The front of a revolving lathe centre needs closing. This part holds the shaft seal, keeps chips away from it, and pushes on the ball bearing's outer ring to take up all end play with about 600 N.

All positions are ahead of the outer ring's front face. The ring is 47 mm outside and 38.2 mm inside, with 1 mm outer corners. The inner ring, 28.8 mm across, turns and stands 0.1 mm proud of it. The spindle is 25 mm thick and its tip is at 40.1 mm; at least 25 mm of it must stay exposed.

The housing has a female M50 x 1 thread from 0.6 mm to its mouth at 5.1 mm, where it is 55 mm across. Bearing widths vary, so the ring may sit up to 0.3 mm further back. The preload must still reach it. The seal is 25 x 40 x 7 and is pressed in from the bearing side.

Coolant and chips strike the front. Quantity: 5,000 a year. The fitter has no shims.

Preload must reach the ring whatever the bearing widths, so the spigot touches the ring and the flange never seats. The spigot is 5.5 mm long and the housing's mouth is 5.1 mm ahead of the ring. This leaves a 0.4 mm seam, still 0.1 mm with the narrowest bearings.

The loads are light, so C45 bar is enough. It is turned, bored and threaded, with thread and spigot cut in one holding to press squarely. The M50 x 1 thread starts behind a 1.5 mm relief groove. As the flange never seats, the thread is fitted with low-strength thread locker, which keeps the setting and seals out coolant that enters the seam.

The seal's pocket is 40 mm across and 7.5 mm deep, which keeps the 7 mm seal clear of the turning inner ring. A tapered mouth leads the seal in. Ahead of it, a 26 mm bore leaves 0.5 mm around the spindle to hold back chips.

The flange is 4.5 mm thick and widens from 51 to 55 mm to meet the housing's mouth. A friction cup can grip this bevel for tightening. The whole cap is 10 mm long, so 30.1 mm of the point stays exposed.

CAD program (build123d, mm):

```python
"""Cap. z runs from its front face back toward the bearing; the outer ring's front face is at z = 10."""

from build123d import *

EDGE = 0.2  # broken edges
SEAL_OD = 40  # outer diameter, and that of its pocket in this cap
SEAL_W = 7  # width
CAP_FACE_D, CAP_RIM_D, CAP_FLANGE = 51, 55, 4.5
CAP_BORE = 26
CAP_SPIGOT = 5.5
CAP_L = CAP_FLANGE + CAP_SPIGOT
THREAD_D = 50
THREAD_LEAD_IN = 0.8
CAP_RELIEF_W = 1.5
CAP_RELIEF_D = 48.4
POCKET_DEPTH = SEAL_W + 0.5
LEAD_IN_L, LEAD_IN_RISE = 1, 0.3  # 17 degrees at the seal's pocket
UP = (Align.CENTER, Align.CENTER, Align.MIN)


def rim(piece, d, z):
    """The circular edge of diameter d at z."""
    circles = piece.edges().filter_by(GeomType.CIRCLE)
    return min(circles, key=lambda e: abs(e.radius - d / 2) + abs(e.arc_center.Z - z))


with BuildPart() as cap:
    Cone(CAP_FACE_D / 2, CAP_RIM_D / 2, CAP_FLANGE, align=UP)  # bevelled flange
    chamfer(rim(cap, CAP_RIM_D, CAP_FLANGE), EDGE)
    Cylinder(CAP_RELIEF_D / 2, CAP_L, align=UP)  # spigot, which bears on the outer ring
    with Locations((0, 0, CAP_FLANGE + CAP_RELIEF_W)):
        Cylinder(THREAD_D / 2, CAP_SPIGOT - CAP_RELIEF_W, align=UP)
    chamfer(rim(cap, THREAD_D, CAP_L), THREAD_LEAD_IN)
    Hole(CAP_BORE / 2)
    with Locations((0, 0, CAP_L - POCKET_DEPTH)):  # the seal's pocket, H8
        Cylinder(SEAL_OD / 2, POCKET_DEPTH, align=UP, mode=Mode.SUBTRACT)
    with Locations((0, 0, CAP_L - LEAD_IN_L)):
        Cone(SEAL_OD / 2, SEAL_OD / 2 + LEAD_IN_RISE, LEAD_IN_L, align=UP, mode=Mode.SUBTRACT)

result = cap.part
```
